**Background:** An oil diffusion pump boils oil in two zones of one pool. This part divides them and sends the inner zone's vapour up a central tube to the top jet.

**Requirements** (heights from the boiler's floor)
- The inner heater, under the floor, is 92 mm across. The inner zone should match it.
- The oil is about 15 mm deep when cold and an estimated 8 mm or more in running. It must flow inward, but no vapour may pass under the dividing wall.
- The vapour tube, 60.3 mm across with a 1.5 mm wall, ends at 30 mm. The top jet's throat is 422 mm².
- A second tube round it, 88.9 mm across with a 1.5 mm wall, ends at 27 mm. Oil that condenses between the tubes must drain.
- An M6 tie rod on the axis ends at 24 mm, with a locknut above this part. Lifting the stack puts up to 38 N on it.
- A skirt of 143 mm bore surrounds the part.
- Vacuum at about 230 °C; no zinc.
- 300 a year.

A bell does the dividing. Its 92 mm bore matches the heater, and its rim hangs 1.5 mm above the floor. Oil flows in under the rim through π × 92 × 1.5 = 434 mm², and the rim stays submerged even at 8 mm of oil.

The top is stepped. Two spigots, 4 and 3 mm high, centre the tubes with 0.2 mm of play all round, and each tube's end rests on its step.

Four 16 mm holes inside the vapour tube pass 804 mm², 1.9 times the jet's throat, so the jet sets the flow. Two 3 mm holes drain the space between the tubes. They also let some vapour pass between the zones, but through only 14 mm².

The middle is 10 mm thick, which gives the rod a full 10 mm of M6 thread; the 38 N is small for it.

Round steps and a deep bore suit turning, with the holes drilled afterwards. Mild steel stands the heat, and nickel plating keeps rust out of the oil without zinc.

CAD program (FreeCAD, mm):

```python
"""Foot plate. z = 0 is its top face, 34 mm above the boiler's floor; FLOOR and FOOT_Z are measured from the pump's inlet face, up being positive."""

import math

import FreeCAD as App
import Part
from FreeCAD import Vector

TUBE_WALL = 1.5
FLOOR = -519
FOOT_Z = -485
VAPOUR_D = 60.325
FRACTION_D = 88.9
FOOT_T, FOOT_STEP, FOOT_HOLES = 10, 3, [(17, 4, 16), (36, 2, 3)]  # radius, number and diameter of the vapour holes and the drains
BELL_R, BELL_WALL, OIL_GAP = 46, 2.5, 1.5  # the foot plate's rim dips into the oil, and parts the boiler in two
FOOT_H = FOOT_Z - FLOOR - OIL_GAP
FOOT_OUT = [(VAPOUR_D / 2 - TUBE_WALL - 0.2, 0), (VAPOUR_D / 2 - TUBE_WALL - 0.2, 2 * FOOT_STEP - FOOT_T), (FRACTION_D / 2 - TUBE_WALL - 0.2, 2 * FOOT_STEP - FOOT_T),
            (FRACTION_D / 2 - TUBE_WALL - 0.2, FOOT_STEP - FOOT_T), (BELL_R + BELL_WALL, FOOT_STEP - FOOT_T), (BELL_R + BELL_WALL, -FOOT_H)]
FOOT_IN = [(0, 0), (0, -FOOT_T), (BELL_R, -FOOT_T), (BELL_R, -FOOT_H)]


def turned(outside, inside):
    """A round piece between two sections that run the same way."""
    points = [Vector(r, 0, z) for r, z in outside + inside[::-1]]
    profile = Part.Face(Part.makePolygon(points + points[:1]))
    return profile.revolve(Vector(0, 0, 0), Vector(0, 0, 1), 360)


def hole(x, y, radius):
    """A cutter through the plate."""
    return Part.makeCylinder(radius, FOOT_T + 2, Vector(x, y, -FOOT_T - 1))


holes = [hole(0, 0, 3)]  # M6
for radius, count, d in FOOT_HOLES:
    for i in range(count):
        angle = 2 * math.pi * i / count
        holes.append(hole(radius * math.cos(angle), radius * math.sin(angle), d / 2))

result = turned(FOOT_OUT, FOOT_IN).cut(holes)
Part.show(result)
```
